120,000 wheel cores a year, please, for a small floor robot. Each carries a soft TPE tread that is moulded over it, 48 mm outside and 14 mm wide.

Datum: the wheel's middle plane, positive toward the swing arm.
- The steel axle comes from the arm's side. It is 3.8 mm across, ends at −5 mm and is knurled from −4.5 to +2 mm.
- The arm's face is at +8 mm; a fixed wall on the other side is at −8.4 mm.

The wheel carries 8 N and passes 0.22 N m at most. The tread must not creep round or walk off sideways. Hair and grit reach the side away from the arm.

The core needs a firm grip on a short knurl and a good hold on the tread. ABS is stiff, and TPE grades exist that bond to it when moulded over.

The rim is 41 mm across, which leaves 3.5 mm of tread. A rib 1 mm high and 2 mm wide runs round its middle and stops the tread walking sideways; the bond takes the torque.

The bore is 3.75 mm along the knurl. At 0.22 N m the grip is sheared by 220 / 1.9 / (π × 3.8 × 6.1) = 1.6 MPa. Nearer the arm the bore widens, so the axle enters straight before it bites. The core ends 0.3 mm short of the arm.

A 1.6 mm web closes the side away from the arm, so hair finds no spokes to wind round. Behind it six spokes, 1.15 mm thick, join core and rim without thick sections that would sink.

The model, in FreeCAD:

```python
"""Wheel hub. z = 0 is the wheel's middle plane; the open side faces the arm."""

import math
import FreeCAD as App
import Part
from FreeCAD import Vector

WHEEL_W = 14
RIM_R = 20.5
AXLE_TIP_D = 3.8


def polar(r, angle, centre=Vector(0, 0, 0)):
    return centre + Vector(r * math.cos(math.radians(angle)), r * math.sin(math.radians(angle)), 0)


def turned(*profile):
    """A profile of (radius, z) revolved about z."""
    points = [Vector(r, 0, z) for r, z in profile]
    face = Part.Face(Part.makePolygon(points + points[:1]))
    return face.revolve(Vector(0, 0, 0), Vector(0, 0, 1), 360)


def sector(z, inset=0):
    """The outline of a pocket between the spokes at 0 and 60 degrees, moved inwards by inset."""
    wall = 1.15 * math.sin(math.radians(30))  # half a spoke
    corner = 1
    r_in, r_out = 4.1 + corner, RIM_R - 1.8 - corner  # where the corners have their centres
    a_in = math.degrees(math.asin((wall + corner) / r_in))
    a_out = math.degrees(math.asin((wall + corner) / r_out))
    base = Vector(0, 0, z)

    # each corner: centre, first and last angle, counter-clockwise
    corners = [
        (polar(r_out, a_out, base), -90, a_out),
        (polar(r_out, 60 - a_out, base), 60 - a_out, 150),
        (polar(r_in, 60 - a_in, base), 150, 240 - a_in),
        (polar(r_in, a_in, base), 180 + a_in, 270),
    ]
    r = corner - inset
    arcs = [(polar(r, a, c), polar(r, (a + b) / 2, c), polar(r, b, c)) for c, a, b in corners]
    return Part.Wire([
        Part.Arc(*arcs[0]).toShape(),
        Part.Arc(arcs[0][2], polar(r_out + r, 30, base), arcs[1][0]).toShape(),
        Part.Arc(*arcs[1]).toShape(),
        Part.LineSegment(arcs[1][2], arcs[2][0]).toShape(),
        Part.Arc(*arcs[2]).toShape(),
        Part.Arc(arcs[2][2], polar(r_in - r, 30, base), arcs[3][0]).toShape(),
        Part.Arc(*arcs[3]).toShape(),
        Part.LineSegment(arcs[3][2], arcs[0][0]).toShape(),
    ])


RIM = [(RIM_R - 0.15, -WHEEL_W / 2), (RIM_R, -1), (RIM_R + 0.9, -1), (RIM_R + 1, 0), (RIM_R + 0.9, 1), (RIM_R, 1), (RIM_R - 0.15, WHEEL_W / 2)]  # its rib keys the tyre

half, bore = WHEEL_W / 2, (AXLE_TIP_D - 0.05) / 2
web, spokes = 1.6 - half, half - 4
hub = turned((0, -half), *RIM, (RIM_R - 1.7, half), (RIM_R - 1.8, spokes), (4.1, spokes), (4, half + 0.7), (bore + 0.4, half + 0.7), (bore + 0.25, 2.2), (bore, 1.6), (bore, web), (0, web))

# six pockets leave the spokes; all their corners are rounded with half the wall
inset = (spokes - web) * math.tan(math.radians(1))
room = Part.makeLoft([sector(web, inset), sector(spokes)], True, True)
room = room.makeFillet(0.8, [e for e in room.Edges if abs(e.CenterOfMass.z - web) < 0.001])
hub = hub.cut([room.rotated(Vector(0, 0, 0), Vector(0, 0, 1), a) for a in range(0, 360, 60)])

result = hub
Part.show(result)
```
